Background: the upper housing of a model aircraft servo closes the gearbox, guides the output shaft and holds the servo in the airframe. Datum: middle of its lower face, z up.
- Case below: 19.56 x 8.16 mm; its locating lips rise 1.7 mm, outer faces at y = ±3.42 (only from x = -6.7 to -4.3 and from 3.2 to 3.9) and x = -9.12 (within y = ±1).
- Airframe: mounting face at z = 0, two 1.6 mm screws 24.5 apart.
- Pin 0.6 at x = -2.5, tip at z = 0.9; its gear needs an upper thrust face at z = 0.
- Pin 1.0 at x = 1.5, tip at z = 7.4; its gear, radius 3.09, ends at z = 6.2.
- Output gear at x = 5.5: radius 3.05 (another wheel, 3.17, up to z = 0.8), collar top z = 6.2, journal 3.85; a 30 degree lug reaches z = 7.15 and must stop at ±90 degrees with 34 N.
- Horn turns above z = 8.5.
- Four 1 mm screws from below, at (-8.85, ±3.15) and (8.55, ±2.85), tips at z = 3.1.
- Label 6.3 x 5.0 x 0.1 on top.
- 35 N sideways at the journal; 20 N down on the shaft.
- 100,000 a year.

One nylon moulding does all of this, parted at its lower face so that one core forms every seat that must line up. Walls are 0.6 mm and the gear room's ceiling is at z = 6.4, which leaves both gears 0.2 mm of end play.

The journal runs in a plain 3.88 mm bore up to z = 8.35. A 210 degree track beside it gives the lug its 180 degrees of travel; the lug meets each shoulder over about 0.83 mm², so 34 N makes 41 MPa.

A post comes down to z = 0 as the small gear's thrust face and holds its pin; a bulkhead ties it to the side walls. Sockets are 0.02 mm tight and deeper than the pins' tips, by 0.4 and 0.2 mm, so the case shuts on its seam.

The tabs are 1 mm thick and span 29.4 mm. Of the 20 N the nearer one takes 14.5 N at 2.5 mm, about 27 MPa. Screw pilots are 0.8 mm wide and 3.8 deep.

The part in CadQuery (millimetres):

```python
"""Top case. Origin: the middle of its lower face, z up."""

import math
import cadquery as cq

CASE_L, CASE_W, CASE_H = 19.7, 8.3, 22.8
LOWER_SEAM, DECK_Z = 6.6, 14.9
MIDDLE_H, TOP_H = DECK_Z - LOWER_SEAM, CASE_H - DECK_Z
CORNER_R = 0.5
WALL, ROOF_T = 0.6, 0.7
WELL_H = 2.3
DRAFT = 0.5
SLOPE = math.tan(math.radians(DRAFT))
DECK_L, DECK_W = CASE_L - 2 * SLOPE * MIDDLE_H, CASE_W - 2 * SLOPE * MIDDLE_H
INSIDE_R = 0.2
FIT = 0.06
PIN_LEAD_IN = 0.15
TAB_SPAN, TAB_END_R, TAB_T, TAB_ROOT_R = 29.4, 6.3, 1.0, 0.2
TAB_HOLE_D, TAB_HOLE_PITCH = 1.8, 24.5
CROWN_FALL = 0.15
CREASE = [(-10.2, 6.1), (-9.4, 5.65), (-8.2, 5.45), (-5.2, 6.0), (-2.2, 6.65), (0.8, 7.3), (3.0, 7.55), (4.6, 7.1), (6.1, 6.4), (7.6, 6.15), (9.0, 6.35), (10.2, 6.65)]
SHOULDER = [(-10.2, 6.1), (-4.0, 7.1), (3.2, 7.45)]
ROOF_FOOT, SHOULDER_X, SHOULDER_W = 5.0, (-9.66, 3.0), 7.8
CROWN_ROWS = [(ROOF_FOOT, (-9.3, 2.0, 9.65), (6.4, 7.85, 7.85)), (8.0, (-8.9, 2.0, 9.1), (5.7, 7.3, 7.1))]  # height, stations along x, widths
CROWN_FLANK_R = 40
LOFT_X, LOFT_W, LOFT_H = -8.3, (4.5, 5.6), 0.5  # the hollow under the crown
ROOF_EDGE_R = 0.15
PLATE_X, PLATE_NOSE_W, PLATE_W, PLATE_WIDEST_X, PLATE_TOP = -1.5, 4.5, 6.5, 2.4, 8.0
RIB_COUNT, RIB_PITCH, RIB_W, RIB_H, RIB_X = 5, 0.9, 0.45, 0.15, (-1.2, 2.1)
BOSS_D, BOSS_TOP = 5.8, 8.35
LABEL_X = -5.25
LABEL_L = 6.3
LABEL_W = 5.0
LABEL_R = 0.7
LABEL_SEAT, LABEL_ROOM = 7.7, 0.08
STAGES = [(0.15, 9, 39, 0.6, 22.5, 0.4), (0.2, 9, 31, 0.6, 25, 0.3), (0.2, 10, 30, 1.0, 25, 0.25), (0.25, 9, 23, 1.8, 25, 0.25), (0.25, 9, 23, 2.8, 25, 0.4)]
CENTRES = [m * (pinion + wheel) / 2 for m, pinion, wheel, *_ in STAGES]
END_PLAY, WHEEL_GAP, LAND_H, FLOOR_GAP = 0.2, 0.35, 0.1, 0.2
LEVELS = [FLOOR_GAP - WELL_H + sum(s[3] + WHEEL_GAP for s in STAGES[:k]) for k in range(5)]  # each wheel's underside
CEILING = LEVELS[4] + STAGES[4][3] + LAND_H + END_PLAY
OUTPUT_X = 5.5
PIN_B_X = OUTPUT_X - CENTRES[4]
PIN_A_X = PIN_B_X - CENTRES[1]
PIN_A_D, PIN_A_L, PIN_A_FOOT = 0.6, 4, -3.1
PIN_B_D, PIN_B_L, PIN_B_FOOT = 1.0, 11, -3.6
SEAT_GRIP = 0.02  # both pins are pressed into the case below and dowel the top case
PIN_A_END_ROOM = 0.4
PIN_B_END_ROOM = 0.2
POST_D = 1.5
PIN_BOSS_D = 2.4
GEAR_ROOM_R = 3.32
ROOM_STRAIGHT_X = 3.9
JOURNAL_D = 3.85
JOURNAL_PLAY = 0.03
TRAVEL, LUG_ANGLE, LUG_R, LUG_H, LUG_PLAY = 90, 30, 3.05, 1.05, 0.15
OPEN_SCREWS = [(-8.85, side * 3.15) for side in (-1, 1)]
SUNK_SCREWS = [(8.55, side * 2.85) for side in (-1, 1)]
SCREWS = OPEN_SCREWS + SUNK_SCREWS
PILOT_D = 0.8
PILOT_H = 3.8
COLUMN_R = 1.05


def polar(r, degrees):
    return r * math.cos(math.radians(degrees)), r * math.sin(math.radians(degrees))


def sector(r, degrees, height):
    """A sector about +x."""
    return (
        cq.Workplane("XY")
        .moveTo(0, 0)
        .lineTo(*polar(r, -degrees / 2))
        .threePointArc((r, 0), polar(r, degrees / 2))
        .close()
        .extrude(height)
    )


def trapezium(xs, widths, radius):
    points = [(xs[0], -widths[0] / 2), (xs[1], -widths[1] / 2), (xs[1], widths[1] / 2), (xs[0], widths[0] / 2)]
    return cq.Sketch().polygon(points + points[:1]).vertices().fillet(radius)


def above(points):
    """All that lies above a curve through the points, in the side view."""
    side_view = cq.Workplane("XZ", origin=(0, CASE_W, 0)).moveTo(*points[0])
    if len(points) == 3:
        side_view = side_view.threePointArc(*points[1:])
    else:
        side_view = side_view.spline(points[1:], includeCurrent=True)
    return side_view.lineTo(points[-1][0], 2 * TOP_H).lineTo(points[0][0], 2 * TOP_H).close().extrude(2 * CASE_W)


def room_outline(length, width):
    """The inside of the case, with screw columns at the end away from the output axis."""
    half_w, end_x = width / 2 - WALL, WALL - length / 2
    column_x, column_y = OPEN_SCREWS[1][0] + COLUMN_R, OPEN_SCREWS[1][1] - COLUMN_R
    half = [(OUTPUT_X, GEAR_ROOM_R / 2), (ROOM_STRAIGHT_X, half_w), (column_x, half_w), (column_x, column_y), (end_x, column_y)]
    points = half + [(x, -y) for x, y in reversed(half)]
    face = cq.Face.makeFromWires(cq.Wire.makePolygon([cq.Vector(x, y, 0) for x, y in points], close=True))
    face = face.fillet2D(COLUMN_R, [v for v in face.Vertices() if abs(v.X - column_x) < FIT and abs(v.Y) < column_y + FIT])
    face = face.fillet2D(INSIDE_R, [v for v in face.Vertices() if v.X < end_x + FIT or (abs(v.Y) > half_w - FIT and v.X < 0)])
    return cq.Sketch().face(face.outerWire())


def drafted(sketch, z, height):
    """The sketch drawn up from z, narrowing by the mould's draft."""
    return cq.Workplane("XY", origin=(0, 0, z)).placeSketch(sketch).extrude(height, taper=DRAFT)


def bore(d, depth, chamfer_size):
    """A cored hole from z = 0 upward, with a lead-in at its mouth."""
    return (
        cq.Workplane("XZ")
        .polyline([(0, 0), (d / 2 + chamfer_size, 0), (d / 2, chamfer_size), (d / 2, depth), (0, depth)])
        .close()
        .revolve(360, (0, 0, 0), (0, 1, 0))
    )


def crown():
    """The arched top of the roof: narrow under the label, with leaning sides."""
    rows = []
    for z, xs, widths in CROWN_ROWS:
        points = [(x, -w / 2) for x, w in zip(xs, widths)] + [(x, w / 2) for x, w in zip(xs, widths)][::-1]
        row = (
            cq.Sketch()
            .polygon(points + points[:1])
            .vertices("<<X[1]")
            .fillet(CROWN_FLANK_R)
            .reset()
            .vertices("<X or >X")
            .fillet(CORNER_R)
            .reset()
        )
        rows.append(row.moved(cq.Location(cq.Vector(0, 0, z))))
    return (
        cq.Workplane("XY")
        .placeSketch(*rows)
        .loft(ruled=True)
        .cut(above([(-CASE_L / 2, TOP_H - CROWN_FALL), (0, TOP_H), (CASE_L / 2, TOP_H - CROWN_FALL)]))
        .faces(">Z")
        .edges()
        .fillet(ROOF_EDGE_R)
    )


def shoulder():
    """The sloping step round the label end of the crown."""
    return (
        drafted(trapezium(SHOULDER_X, (SHOULDER_W, SHOULDER_W), CORNER_R), ROOF_FOOT, TOP_H - ROOF_FOOT)
        .cut(above(SHOULDER))
        .faces(">Z")
        .edges()
        .fillet(ROOF_EDGE_R)
    )


def tabs():
    """Both mounting tabs, as one plate that starts at the lower face."""
    plan = (
        cq.Sketch()
        .slot(TAB_SPAN - 2 * TAB_END_R, 2 * TAB_END_R)
        .rect(2 * TAB_SPAN, DECK_W, mode="i")
        .vertices()
        .fillet(CORNER_R)
    )
    holes = cq.Workplane("XY").rarray(TAB_HOLE_PITCH, 1, 2, 1).circle(TAB_HOLE_D / 2).extrude(TAB_T)
    plate = drafted(plan, 0, TAB_T).faces(">Z").edges().fillet(ROOF_EDGE_R).cut(holes)
    # blends into the end walls
    root_x = DECK_L / 2 - (TAB_T + 2 * TAB_ROOT_R) * SLOPE
    foot_x, root_top = root_x + TAB_ROOT_R, TAB_T + TAB_ROOT_R
    mid = TAB_ROOT_R * math.sqrt(0.5)
    half_w = DECK_W / 2 - CORNER_R
    blends = (
        cq.Workplane("XZ", origin=(0, half_w, 0))
        .moveTo(-foot_x, TAB_T)
        .lineTo(foot_x, TAB_T)
        .threePointArc((foot_x - mid, root_top - mid), (root_x, root_top))
        .lineTo(-root_x, root_top)
        .threePointArc((mid - foot_x, root_top - mid), (-foot_x, TAB_T))
        .close()
        .extrude(2 * half_w)
    )
    return plate.union(blends)


loft_top = CEILING + LOFT_H
gear_round = cq.Solid.makeCone(GEAR_ROOM_R, GEAR_ROOM_R - CEILING * SLOPE, CEILING, cq.Vector(OUTPUT_X, 0, 0))
# the post on pin A (0.6) comes down beside the gear on pin B (1.0) to z = 0, where it is the upper thrust face of pin A's own gear; a bulkhead ties it to both walls
post = cq.Solid.makeCone(POST_D / 2, POST_D / 2 + loft_top * SLOPE, loft_top, cq.Vector(PIN_A_X, 0, 0))
bulkhead = cq.Workplane("XY", origin=(PIN_A_X, 0, WALL)).rect(WALL, CASE_W).extrude(loft_top, taper=-DRAFT)
room = (
    drafted(room_outline(DECK_L, DECK_W), 0, CEILING)
    .union(cq.Workplane(obj=gear_round))
    .cut(above([(x, z - ROOF_T) for x, z in SHOULDER]))
    .union(drafted(trapezium((LOFT_X, PIN_B_X - PIN_BOSS_D / 2), LOFT_W, CORNER_R), ROOF_FOOT, loft_top - ROOF_FOOT))
    .cut(cq.Workplane(obj=post))
    .cut(bulkhead)
)

# walls up to the wavy crease, then shoulder, crown and tabs
body = (
    drafted(trapezium((-DECK_L / 2, DECK_L / 2), (DECK_W, DECK_W), CORNER_R), 0, TOP_H)
    .cut(above(CREASE))
    .union(shoulder())
    .union(crown())
    .union(tabs())
)

# drop-shaped plate with its ribs, ring boss and label seat
plate = (
    cq.Workplane("XY", origin=(0, 0, TOP_H - WALL))
    .moveTo(OUTPUT_X + PLATE_W / 2, 0)
    .threePointArc(
        (OUTPUT_X + PLATE_W / 2 * math.sqrt(0.5), PLATE_W / 2 * math.sqrt(0.5)),
        (OUTPUT_X, PLATE_W / 2),
    )
    .lineTo(PLATE_WIDEST_X, PLATE_W / 2)
    .tangentArcPoint((PLATE_X, PLATE_NOSE_W / 2), relative=False)
    .lineTo(PLATE_X, 0)
    .mirrorX()
    .extrude(PLATE_TOP - TOP_H + WALL)
)
body = body.union(plate)
rib = (
    cq.Workplane("XZ", origin=(0, RIB_W / 2, 0))
    .polyline([(RIB_X[0], PLATE_TOP), (RIB_X[1], PLATE_TOP), (RIB_X[1] - RIB_W, PLATE_TOP + RIB_H / 2), (RIB_X[0], PLATE_TOP + RIB_H)])
    .close()
    .extrude(RIB_W)
)
for k in range(RIB_COUNT):
    body = body.union(rib.translate((0, (k - (RIB_COUNT - 1) / 2) * RIB_PITCH, 0)))
boss = cq.Workplane("XY", origin=(OUTPUT_X, 0, PLATE_TOP)).circle(BOSS_D / 2).extrude(BOSS_TOP - PLATE_TOP)
body = body.union(boss).edges(">Z").fillet(ROOF_EDGE_R)
label_l, label_w = LABEL_L + 2 * LABEL_ROOM, LABEL_W + 2 * LABEL_ROOM
label = trapezium((LABEL_X - label_l / 2, LABEL_X + label_l / 2), (label_w, label_w), LABEL_R + LABEL_ROOM)
body = body.cut(cq.Workplane("XY", origin=(0, 0, LABEL_SEAT)).placeSketch(label).extrude(BOSS_TOP - LABEL_SEAT))

# gear room, the lug's track with its two stops, the output's bush, pin sockets and screw pilots
body = (
    body.cut(room)
    .cut(sector(LUG_R + LUG_PLAY, 2 * TRAVEL + LUG_ANGLE, LUG_H).translate((OUTPUT_X, 0, CEILING)))
    .cut(bore(JOURNAL_D + JOURNAL_PLAY, BOSS_TOP - CEILING, PIN_LEAD_IN).translate((OUTPUT_X, 0, CEILING)))
)
for x, d, mouth, floor in ((PIN_A_X, PIN_A_D, 0, PIN_A_FOOT + PIN_A_L + PIN_A_END_ROOM), (PIN_B_X, PIN_B_D, CEILING, PIN_B_FOOT + PIN_B_L + PIN_B_END_ROOM)):
    body = body.cut(bore(d - SEAT_GRIP, floor - mouth, PIN_LEAD_IN).translate((x, 0, mouth)))
for x, y in SCREWS:
    body = body.cut(bore(PILOT_D, PILOT_H, PIN_LEAD_IN).translate((x, y, 0)))

result = body
```
